- Holds the keyboard tray below and ahead of a standing desk converter's top.
- Datum: the top's underside (z = 0), the front face of a 20 mm square steel crossbar beneath it (x = 0, front positive) and the middle plane.
- Tray: 15 mm MDF, underside at z = −110 mm, from x = 20 to 260 mm, 776 mm wide.
- The top is 18 mm MDF and reaches x = 46 mm.
- Folded, the desk surface is at z = −142 mm.
- Beside it, feet and scissor parts start 170 mm from the middle plane.
- A steel angle, 76 mm wide and 3 mm thick, will be welded below and behind the hanger's lower corner to share the bending.
- Loads: 23 N on the tray, and a hand leaning on its front edge with 100 N.
- Dry office. 5,000 a year.

The tray's load is far ahead of its support, so the hanger needs depth at the top and a broad seat below. One laser-cut blank of 3 mm S235 with seven bends gives both, without a press tool.

A 104 mm wide web drops from the top, 11 mm ahead of the crossbar. Two gussets run back from its edges, are notched round the crossbar and welded to it, and end in tabs screwed to the top. A folded rim stiffens each gusset's slanted edge.

The shelf widens to 240 mm, so its four tray screws stand 200 mm apart. Its underside is 29 mm above the desk when folded.

The worst place is the lower bend: hand, tray and its load make 30 N m. The sheet there is 92 mm wide and would see 218 MPa alone; with the welded angle it sees about 120 MPa.

CAD program (CadQuery, mm):

```python
"""Tray hanger. One blank: a web with two rimmed gussets and a shelf. The gussets are notched for the crossbar and welded round it.

Here x counts from the middle of the converter's feet: the crossbar's front face, the brief's x = 0, is at RAIL_FRONT = 223.8,
which follows from the scissor's arms. y and z are as in the brief.
"""

from math import sqrt
import cadquery as cq

THICK = 3
M6_CLEAR = 6.6
TUBE = 20
OUTER_HALF, INNER_HALF = 265, 250  # from the hub to each end pivot
BASE_PIVOT_X = 263
RISE = 193  # hub above the base pivots, as drawn
HUB_X = BASE_PIVOT_X - sqrt(OUTER_HALF**2 - RISE**2)
TOP_PIVOT_X = HUB_X + sqrt(INNER_HALF**2 - RISE**2)
CAST_PLAY = 0.25
TRAY_DROP = 110
LUG_W = 33
RAIL_FRONT = round(TOP_PIVOT_X - LUG_W / 2, 1)
SIDE_GAP = 0.5
HANGER_X, HANGER_W, GUSSET_BOTTOM, GUSSET_TOE, GUSSET_HEEL, GUSSET_RIM = 238, 104, 104, (228, -88), (176, -16), 14
TAB_FROM, TAB_TO, TAB_W = 176, RAIL_FRONT - TUBE - CAST_PLAY, 29
TAB_SCREW = ((TAB_FROM + TAB_TO) / 2, HANGER_W / 2 + 19)
SHELF_FROM, SHELF_TO, SHELF_W, SHELF_R = 256, 390, 240, 10
TRAY_SCREWS = [(x, side * 100) for x in (276, 370) for side in (-1, 1)]


def bend_section(plane, u, v, su, sv, t):
    """Section of the bend alone: outer corner at (u, v), opening toward the signs su and sv."""
    cu, cv = u + 2 * t * su, v + 2 * t * sv
    k = t / sqrt(2)
    return (
        plane.moveTo(u, cv)
        .threePointArc((cu - 2 * k * su, cv - 2 * k * sv), (cu, v))
        .lineTo(cu, v + t * sv)
        .threePointArc((cu - k * su, cv - k * sv), (u + t * su, cv))
        .close()
    )


HANGER_FLAT = HANGER_W / 2 - 2 * THICK  # half the web between its bends
BAR_NOTCH_X = RAIL_FRONT + CAST_PLAY
GUSSET = [(HANGER_X - 2 * THICK, -SIDE_GAP), (BAR_NOTCH_X, -SIDE_GAP), (BAR_NOTCH_X, -TUBE),
          (TAB_TO, -TUBE), (TAB_TO, -2 * THICK), (TAB_FROM, -2 * THICK), GUSSET_HEEL, GUSSET_TOE,
          (GUSSET_TOE[0], -GUSSET_BOTTOM), (HANGER_X - 2 * THICK, -GUSSET_BOTTOM)]
RIM_BACK = 6  # the rim stops short of both ends of the slanted edge
NECK_R = 4

side = HANGER_W / 2
heel, toe = (cq.Vector(x, side, z) for x, z in (GUSSET_HEEL, GUSSET_TOE))
slant = (toe - heel).normalized()
rim_length = (toe - heel).Length - 2 * RIM_BACK

plate = cq.Workplane("XZ", origin=(0, side, 0)).polyline(GUSSET).close().extrude(THICK)
web_bend = bend_section(
    cq.Workplane("XY", origin=(0, 0, -GUSSET_BOTTOM)), HANGER_X, side, -1, -1, THICK
).extrude(GUSSET_BOTTOM - SIDE_GAP)

tab_bend = bend_section(
    cq.Workplane("YZ", origin=(TAB_FROM, 0, 0)), side - THICK, 0, 1, -1, THICK
).extrude(TAB_TO - TAB_FROM)
tab = (
    cq.Workplane("XY")
    .box(TAB_TO - TAB_FROM, TAB_W - THICK, THICK, centered=False)
    .translate((TAB_FROM, side + THICK, -THICK))
    .faces(">Z").workplane(origin=(0, 0, 0))
    .pushPoints([TAB_SCREW])
    .hole(M6_CLEAR)
)

rim_plane = cq.Plane(origin=heel + slant * RIM_BACK, xDir=(0, 1, 0), normal=slant)
rim_bend = bend_section(cq.Workplane(rim_plane), -THICK, -2 * THICK, 1, 1, THICK).extrude(rim_length)
rim = (
    cq.Workplane(rim_plane)
    .moveTo(THICK, -2 * THICK)
    .rect(GUSSET_RIM - 2 * THICK, THICK, centered=False)
    .extrude(rim_length)
)

gusset = plate.union(web_bend).union(tab_bend).union(tab).union(rim_bend).union(rim)

web = (
    cq.Workplane("XY")
    .box(THICK, 2 * HANGER_FLAT, TRAY_DROP - THICK - SIDE_GAP, centered=False)
    .translate((HANGER_X - THICK, -HANGER_FLAT, THICK - TRAY_DROP))
)
shelf_bend = bend_section(
    cq.Workplane("XZ"), HANGER_X - THICK, -TRAY_DROP - THICK, 1, 1, THICK
).extrude(HANGER_FLAT, both=True)
shelf = (
    cq.Workplane("XY", origin=(0, 0, -TRAY_DROP))
    .moveTo(HANGER_X + THICK, HANGER_FLAT)
    .lineTo(SHELF_FROM - NECK_R, HANGER_FLAT)
    .tangentArcPoint((NECK_R, NECK_R))
    .lineTo(SHELF_FROM, SHELF_W / 2 - SHELF_R)
    .tangentArcPoint((SHELF_R, SHELF_R))
    .lineTo(SHELF_TO - SHELF_R, SHELF_W / 2)
    .tangentArcPoint((SHELF_R, -SHELF_R))
    .lineTo(SHELF_TO, SHELF_R - SHELF_W / 2)
    .tangentArcPoint((-SHELF_R, -SHELF_R))
    .lineTo(SHELF_FROM + SHELF_R, -SHELF_W / 2)
    .tangentArcPoint((-SHELF_R, SHELF_R))
    .lineTo(SHELF_FROM, -HANGER_FLAT - NECK_R)
    .tangentArcPoint((-NECK_R, NECK_R))
    .lineTo(HANGER_X + THICK, -HANGER_FLAT)
    .close()
    .pushPoints(TRAY_SCREWS)
    .circle(M6_CLEAR / 2)
    .extrude(-THICK)
)

hanger = gusset.mirror("XZ", union=True).union(web).union(shelf_bend).union(shelf)

result = hanger
```
